Behind the suction mouth of a small robot vacuum cleaner, something has to stop grit from passing under and make the air come in from the front.

- It is fixed to the mouth's rear wall, which is 105 mm long and runs from 6 to 14 mm above the floor. The wall is nearly upright: its top is 0.25 mm further back than its lower edge. A cove of 0.8 mm radius fills its top corner.
- Behind the wall 13 mm is free.
- It must not drag on a hard floor.
- The robot crosses edges of 7.5 mm, and the part must give way with no more than about 3 N, then recover. The caster has crossed an edge before it reaches the wall, and the robot's tilt then leaves about 2 mm between the two.
- Dust, hair and damp crumbs; indoor temperatures.
- 100,000 a year.

The section is the same along the whole length, so I extrude it in EPDM and saw it to 102 mm, just inside the wall's ends. No mould is needed.

The upper part is a flat foot about 1.3 mm thick, glued to the wall up to 12.4 mm and so clear of the cove. Below the wall the blade leans back by about 25 degrees, so that an edge met going forwards folds it and doesn't jam it. It thins towards the tip and ends 0.4 mm above the floor: low enough to stop grit, without rubbing. The height of an extruded section varies by about 0.5 mm either way, more than this gap, so a jig must set the tip's height while the foot is glued. The foot's top has 0.8 mm to spare below the cove for that.

The blade is 1.35 mm thick at its root, where it bends most, and 0.9 at its tip. For the force I take 1.25 mm throughout and a length of 6.5, with EPDM of 50 Shore A, about 2.5 MPa. That gives 3EI/L³ = 0.45 N/mm, so folding it by 5 mm, enough to let an edge pass, takes about 2 N. A harder grade of 4 MPa would take 3.6 N, which is too much.

The model, in build123d:

```python
"""Inlet lip.

Heights (z) are those above the floor. y points to the robot's rear, and the wall's lower edge is at y = -17.8.
"""

from build123d import *

LEAST_DRAFT = 0.6
NOZZLE_REAR = -17.5
LIP_L = 102
LIP_Z = 0.4


def figure(*corners):
    """A polygon; a corner's third number is its radius."""
    with BuildSketch() as plan:
        with BuildLine():
            Polyline([corner[:2] for corner in corners], close=True)
        make_face()
        for x, y, radius in (corner for corner in corners if len(corner) == 3):
            fillet(plan.vertices().sort_by_distance((x, y, 0))[0], radius)
    return plan.sketch


def pad(sketch, start, end, draft=LEAST_DRAFT, mode=Mode.ADD, on=Plane.XY):
    """Extrudes a sketch from one height to another. The draft narrows it on its way."""
    faces = [face if face.normal_at().Z > 0 else -face for face in sketch.faces()]
    prisms = extrude(faces, abs(end - start), taper=draft, mode=Mode.PRIVATE).solids()
    prisms = [prism if prism.center().Z * (end - start) > 0 else prism.mirror(Plane.XY) for prism in prisms]
    add([on.location * Pos(Z=start) * prism for prism in prisms], mode=mode)


def lip_section():
    """It trails just over the floor: it stops grit under the mouth, and the air must come in from the front. A step folds it back with about 2 N."""
    y = NOZZLE_REAR - 0.3
    return [(y + 0.2, 12.4), (y + 1.5, 12.4), (y + 1.4, 6.6), (y + 3.9, LIP_Z + 0.4), (y + 3.1, LIP_Z), (y + 0.02, 6.3)]


with BuildPart() as lip:
    pad(figure(*lip_section()), -LIP_L / 2, LIP_L / 2, 0, on=Plane.YZ)

result = lip.part
```
